Low on each flank of a warehouse robot there is a gap between its plastic covers, just where pallets and trucks strike. Close it with something that survives.

Coordinates: y from the middle of the flank, z from the ground. The cover's flap ends above at z 78, with its outer face 8 mm outside the steel side rail you fix to. The end shells bound the gap on both sides. Their edges lie at y ±149 at z 25 and lean outward to ±161 at z 78. Keep 25 mm off the ground.

The rail spans z 30.5 to 95. Two of its M6 countersunk screws, with heads 13.4 mm across at y ±110, z 49, must be reachable with your part in place. It is in plain view. Plan for 600 a year.

Impacts rule out more plastic here, so this is a steel plate: S235, 6.35 mm thick, laser cut and welded to the rail. The rail backs nearly all of its height, so a blow goes into the frame and hardly bends the strip. The thickness brings its face to within 2 mm of the flap's, and never proud of it.

The outline follows the covers with a gap of 0.8 mm. It is 296 mm long at the foot, 320 mm at the top and 52 mm high, with ends that lean 12.5° like the shells.

Two 18 mm holes at y ±110 pass the 13.4 mm screw heads and a hex key. The rail therefore comes off with its strip still on.

People brush past this edge, and powder coating is thin on sharp corners. All edges on both faces, the holes' included, get a 0.4 mm chamfer on the router before welding and coating.

The model, in build123d:

```python
"""Side strip, drawn flat: x runs along the flank from its middle, y is the height above the ground, and z is the thickness."""

import math
from build123d import *

SKIRT_Z = 25  # ground clearance
SEAM_GAP = 0.8
FLAP_Y, FLAP_Z = 160, 78  # corner of a flap's foot
FLAP_LEAN = 12.5
STRIP_HOLE_D, STRIP_HOLE_Y, STRIP_HOLE_Z = 18, 110, 49
STRIP_EDGE = 0.4  # chamfer on both faces
FRAME_T = 6.35


def tan(angle):
    return math.tan(math.radians(angle))


def flap_y(z):
    """The slanted edge of a flap at height z."""
    return FLAP_Y + (z - FLAP_Z) * tan(FLAP_LEAN)


SIDES = (-1, 1)  # toward either end of the strip


def holes(d, spots):
    """Round holes, as a sketch to subtract."""
    with BuildSketch() as circles:
        with Locations(*spots):
            Circle(d / 2)
    return circles.sketch


def side_strip_blank():
    top = FLAP_Z - SEAM_GAP
    with BuildPart() as strip:
        with BuildSketch():
            Polygon((-flap_y(SKIRT_Z), SKIRT_Z), (flap_y(SKIRT_Z), SKIRT_Z), (flap_y(top), top), (-flap_y(top), top), align=None)
            add(holes(STRIP_HOLE_D, [(side * STRIP_HOLE_Y, STRIP_HOLE_Z) for side in SIDES]), mode=Mode.SUBTRACT)
        extrude(amount=FRAME_T)
    return strip.part


with BuildPart() as strip:
    add(side_strip_blank())
    chamfer(strip.faces().filter_by(Plane.XY).edges(), STRIP_EDGE)

result = strip.part
```
